- Closes each end of an underwater hull, carries a clear dome outside and an equipment tray inside. It is removed for service. 100 a year.
- Datum: hull's end face, z outward. Hull: Ø105 outside, bore Ø101 to z = −12, then Ø100 to z = −26.
- Three M3 screws come radially through the hull at z = −10, at 90°, 240° and 300°; their holes must not leak inward.
- Dome: inside Ø85.6, flange Ø98.4, base at z = 11, sealed by a 92 × 2 mm O-ring. A ring with an M100 × 1 thread, Ø105 outside, clamps it.
- Tray: lies against the inner end at z = −25, at one end of the hull with a 2 mm camera flange between; four M3 screws on a radius of 44.5 mm at −15°, 55°, 125° and 195°.
- A camera bracket Ø80 across passes through the middle.
- 15 bar of sea water presses the dome inward with about 11 kN.

Depth pushes this piece into the hull, so the screws only hold it on deck. What counts is the seals and the ring of metal under the dome.

It is turned from 6061 and black anodised. The spigot is Ø100.8 in the hull's mouth and Ø99.8 beyond, with two grooves for 2 mm O-rings at z = −16 and −21. Both seals lie inboard of the screw holes, and the threads are blind as well.

The dome rests on a Ø92 nose, with its O-ring in a step 1.6 mm deep round it. Contact from Ø85.6 to Ø92 is 890 mm², so 11 kN gives about 12 N/mm² on the acrylic.

The bore is Ø83 at both ends. Between them it is recessed to Ø94 for weight, except for a thicker Ø86 band behind the screws. A 4 mm inner flange takes the tray's screws. Two slots under the shoulder let a screwdriver lever the seat out against its O-rings.

CAD program (CadQuery, mm):

```python
"""Dome seat."""

import math
import cadquery as cq

HULL_D = 105
HULL_R = HULL_D / 2
HULL_SEAL_D = 100
HULL_MOUTH_D = 101
HULL_MOUTH_DEPTH = 12
SEAT_SCREW_IN, SEAT_SCREW_ANGLES = 10, (90, 240, 300)  # 90 is up; two battery tubes run below the hull, one on each side, and a straight driver reaches the lower two screws between them
SLIP = 0.1
LEAD_IN = 0.5
RELIEF = 1.6
RELIEF_DEPTH = 0.8
BIG_GLAND = 1.6
BIG_GROOVE_W = 2.7
DOME_Z = 11
SEAT_SPIGOT, SEAT_BORE, SEAT_SHOULDER, SEAT_NOSE_D, SEAT_GROOVES = 25, 83, 4, 92, (-16, -21)
SEAT_THREAD, SEAT_TAP_DEPTH, SEAT_FLANGE = 100, 4.7, 4
SEAT_RECESSES = ((86, SEAT_FLANGE - SEAT_SPIGOT, 5), (94, SEAT_FLANGE - SEAT_SPIGOT, -13), (94, -7, 5))  # diameter, from, to
PRY_LENGTH, PRY_W, PRY_H, PRY_DEPTH = 16, 10, 1.5, 2
BULKHEAD_SCREW_R = 44.5
BULKHEAD_ANGLES = (-15, 55, 125, 195)


def half_section(*corners):
    """Half the section of a turned piece, from (diameter, z) corners."""
    return cq.Workplane("XZ").polyline([(d / 2, z) for d, z in corners]).close()


def band(bore, d, start, end):
    """Half the section of a plain ring, bore or groove."""
    return half_section((bore, start), (d, start), (d, end), (bore, end))


def seal_groove(bore, z, gland, width):
    """The groove of an O-ring that seals in that bore."""
    return band(bore - 2 * gland, bore, z - width / 2, z + width / 2)


def polar(r, angle):
    return r * math.cos(math.radians(angle)), r * math.sin(math.radians(angle))


def rims(body, *places):
    """The round edges of a turned piece at these (diameter, z) places."""
    return body.edges("%CIRCLE").filter(
        lambda e: any(abs(e.radius() - d / 2) < 1e-4 and abs(e.Center().z - z) < 1e-4 for d, z in places)
    )


def tapped_hole(d, pitch, depth):
    """A blind thread, with the tap drill's hole and point below it."""
    core, drilled = d - pitch, depth + 1.6 * pitch
    return half_section((0, 1), (d, 1), (d, -depth), (core, -depth), (core, -drilled), (0, -drilled - 0.3 * core)).revolve()


def radial(angle, r, z):
    """A place on a turned piece's side, looking outward."""
    return cq.Plane(origin=(*polar(r, angle), z), xDir=(0, 0, 1), normal=(*polar(1, angle), 0))


SEAT_D, SEAT_PILOT_D = HULL_SEAL_D - 2 * SLIP, HULL_MOUTH_D - 2 * SLIP


def dome_seat_blank():
    body = half_section(
        (SEAT_BORE, -SEAT_SPIGOT), (SEAT_D, -SEAT_SPIGOT), (SEAT_D, -HULL_MOUTH_DEPTH - LEAD_IN), (SEAT_PILOT_D, -HULL_MOUTH_DEPTH),
        (SEAT_PILOT_D, 0), (HULL_D, 0), (HULL_D, SEAT_SHOULDER), (SEAT_THREAD, SEAT_SHOULDER),
        (SEAT_THREAD, DOME_Z - BIG_GLAND), (SEAT_NOSE_D, DOME_Z - BIG_GLAND), (SEAT_NOSE_D, DOME_Z), (SEAT_BORE, DOME_Z),
    ).revolve()
    body = body.cut(band(SEAT_THREAD - 2 * RELIEF_DEPTH, SEAT_THREAD, SEAT_SHOULDER, SEAT_SHOULDER + RELIEF).revolve())
    for z in SEAT_GROOVES:
        body = body.cut(seal_groove(HULL_SEAL_D, z, BIG_GLAND, BIG_GROOVE_W).revolve())
    return rims(body, (SEAT_D, -SEAT_SPIGOT), (SEAT_THREAD, DOME_Z - BIG_GLAND), (SEAT_BORE, -SEAT_SPIGOT), (SEAT_BORE, DOME_Z)).chamfer(LEAD_IN)


def pry_slots():
    """A screwdriver in each levers the seat out against its O-rings."""
    r = HULL_R - PRY_DEPTH + PRY_W / 2
    return cq.Workplane("XY").pushPoints([(r, 0), (-r, 0)]).slot2D(PRY_LENGTH, PRY_W, 90).extrude(PRY_H)


part = dome_seat_blank()
for recess in SEAT_RECESSES:
    part = part.cut(band(0, *recess).revolve())
part = part.cut(pry_slots())
for angle in SEAT_SCREW_ANGLES:
    place = cq.Location(radial(angle, SEAT_PILOT_D / 2, -SEAT_SCREW_IN))
    part = part.cut(cq.Workplane(obj=tapped_hole(3, 0.5, SEAT_TAP_DEPTH).val().moved(place)))
part = part.cut(
    cq.Workplane("XY", origin=(0, 0, -SEAT_SPIGOT))
    .pushPoints([polar(BULKHEAD_SCREW_R, angle) for angle in BULKHEAD_ANGLES])
    .circle(1.5)
    .extrude(SEAT_FLANGE)
)

result = part
```
